Upright plates, 6 or 10 mm thick, have to stand square on the back of a slotted aluminium beam, 60 mm high, that carries a robot's brush, and this part joins one to the other. The beam's slots take M5 nuts 20 mm above and below its middle; each plate has two M5 clearance holes at the same heights, 7.5 mm from the beam's face. Should the brush snag, a 6 mm plate may pull away from the beam with 120 N, outdoors and wet. Each robot has three such joints, which makes 600 a year.

The joint needs two flat faces at a right angle and four screws, so a block sawn from flat bar does it without a bend or a weld. It is 15 × 24 mm and as high as the beam, 60 mm.

Two M5 threads face the plate, in the middle of the 15 mm. Two clearance holes for the beam's screws pass through at 18.5 mm from the plate, which leaves room for a key beside it. The threads are 11 mm deep. With its point, the core hole stops about 1 mm short of the crossing hole.

A pull of 120 N in the plate's middle, 3 mm outside the block, prises it about its far edge: 120 × 27 / 5.5 = 590 N, or 295 N a screw. M5 carries that easily. The metal is 6061-T6, like the plates.

CAD program (FreeCAD, mm):

```python
"""Ear foot."""

import math
import FreeCAD as App
import Part
from FreeCAD import Vector

PITCH = {3: 0.5, 4: 0.7, 5: 0.8, 6: 1, 8: 1.25}  # ISO coarse threads
CLEAR = {3: 3.4, 4: 4.5, 5: 5.5, 6: 6.6, 8: 8.5}  # clearance holes
CELL = 20
HEAD_H = 3 * CELL
FOOT_T, FOOT_L, FOOT_SCREW, FOOT_TAP = 15, 24, 18.5, 11


def drill_point(d):
    return d / 2 / math.tan(math.radians(59))


def drilled(d, depth, start, into):
    """A blind hole from start, with the drill's point."""
    hole = Part.makeCylinder(d / 2, depth, start, into)
    point = Part.makeCone(d / 2, 0, drill_point(d), start + into * depth, into)
    return hole.fuse(point)


def tapped(d, depth, start, into):
    """A blind thread from start; the core hole runs three pitches on."""
    pitch = PITCH[d]
    thread = Part.makeCylinder(d / 2, depth, start, into)
    core = drilled(round((d - pitch) * 20) / 20, depth + 3 * pitch, start, into)
    return thread.fuse(core)


def through(d, depth, start, into):
    return Part.makeCylinder(d / 2, depth, start, into)


def foot(height, pitch):
    """Ties a plate (on its Y = 0 face) to a profile (on its X = 0 face)."""
    block = Part.makeBox(FOOT_T, FOOT_L, height, Vector(0, 0, -height / 2))
    for z in (-pitch / 2, pitch / 2):
        block = block.cut(through(CLEAR[5], FOOT_T, Vector(FOOT_T, FOOT_SCREW, z), Vector(-1, 0, 0)))
        block = block.cut(tapped(5, FOOT_TAP, Vector(FOOT_T / 2, 0, z), Vector(0, 1, 0)))
    return block.removeSplitter()


result = foot(HEAD_H, 2 * CELL)
Part.show(result)
```
